A nutrunner's motor drives its reducer through a flat gear train. This wheel bridges the gap between the two.

- Meshes with a 21-tooth pinion and a 35-tooth gear, both module 0.8, 20 degrees, straight teeth. Their axes are 72 mm apart and the wheel's axis lies on the line between them.
- Sits on a 12 mm shaft with a 4 x 4 x 10 mm key that stands 1.5 mm out of it.
- Held endwise between the inner rings of two 6901 bearings, 11 mm apart. Those rings are about 15.8 mm outside; the outer rings stand still.
- Turns in a round room of 53 mm.
- Tangential tooth force 760 N at each mesh, at up to 3,080 rpm, both directions.
- Greased, renewed yearly.
- 200 a year.

The centre distance fixes the tooth count: (21 + 35 + 2z) × 0.8/2 = 72 gives z = 62. Over the tips the wheel is 51.2 mm, which leaves 0.9 mm to the wall of its room.

An idler tooth is pushed on one flank by the pinion and on the other by the gear, so it bends both ways in every turn. I use 16MnCr5, hobbed and case-hardened for hard flanks over a tough core. The bore is ground afterwards to correct hardening distortion.

The teeth are 10 mm wide. A hub of 15.5 mm stands 0.5 mm out on each side, so the wheel touches only the turning inner rings. The keyway runs right through, which lets it be broached. It carries little, because the two tooth forces balance about the axis and leave only bearing drag.

The model, in CadQuery:

```python
"""Idler gear."""

from math import acos, cos, degrees, pi, radians, sin, tan
import cadquery as cq

TRANSFER_BEARING_BORE = 12
KEY_W = 4
KEYWAY_TO = 7.8
MODULE, TEETH = 0.8, 62
BACKLASH = 0.04  # off each wheel
GEAR_L, GEAR_HUB_D, GEAR_HUB_H = 11, 15.5, 0.5
EDGE = 0.2


def polar(radius, angle):
    return radius * cos(radians(angle)), radius * sin(radians(angle))


def flank(module, teeth, radius, backlash):
    """Half the angle that a 20 degree involute tooth spans at this radius."""
    pitch_r, pressure = module * teeth / 2, radians(20)
    angle = acos(min(pitch_r * cos(pressure) / radius, 1))
    thickness = module * pi / 2 - backlash
    return degrees(thickness / (2 * pitch_r) + tan(pressure) - pressure - tan(angle) + angle)


def toothed(module, teeth, tip_d, root_d, backlash):
    """Outline of an involute wheel with a tooth on +x."""
    tip, root = tip_d / 2, root_d / 2
    middle = (3 * root + 2 * tip) / 5
    step = 360 / teeth
    at_root, at_middle, at_tip = (flank(module, teeth, r, backlash) for r in (root, middle, tip))
    wheel = cq.Workplane("XY").moveTo(*polar(root, -at_root))
    for k in range(teeth):
        a = k * step
        wheel = (
            wheel.threePointArc(polar(middle, a - at_middle), polar(tip, a - at_tip))
            .threePointArc(polar(tip, a), polar(tip, a + at_tip))
            .threePointArc(polar(middle, a + at_middle), polar(root, a + at_root))
            .threePointArc(polar(root, a + step / 2), polar(root, a + step - at_root))
        )
    return wheel.close()


hub_r = GEAR_HUB_D / 2
bore_r = TRANSFER_BEARING_BORE / 2
tip_r = MODULE * (TEETH + 2) / 2
pitch_d = MODULE * TEETH

blank = (
    cq.Workplane("XZ")
    .polyline([
        (bore_r + EDGE, 0),
        (hub_r - EDGE, 0),
        (hub_r, EDGE),
        (hub_r, GEAR_HUB_H),
        (tip_r - EDGE, GEAR_HUB_H),
        (tip_r, GEAR_HUB_H + EDGE),
        (tip_r, GEAR_L - GEAR_HUB_H - EDGE),
        (tip_r - EDGE, GEAR_L - GEAR_HUB_H),
        (hub_r, GEAR_L - GEAR_HUB_H),
        (hub_r, GEAR_L - EDGE),
        (hub_r - EDGE, GEAR_L),
        (bore_r + EDGE, GEAR_L),
        (bore_r, GEAR_L - EDGE),
        (bore_r, EDGE),
    ])
    .close()
    .revolve(360, (0, 0, 0), (0, 1, 0))
)
teeth = toothed(
    MODULE, TEETH, pitch_d + 2.2 * MODULE, pitch_d - 2.5 * MODULE, BACKLASH
).extrude(GEAR_L)
keyway = cq.Workplane("XY").box(KEYWAY_TO, KEY_W, GEAR_L, centered=(False, True, False))

result = blank.intersect(teeth).cut(keyway)
```
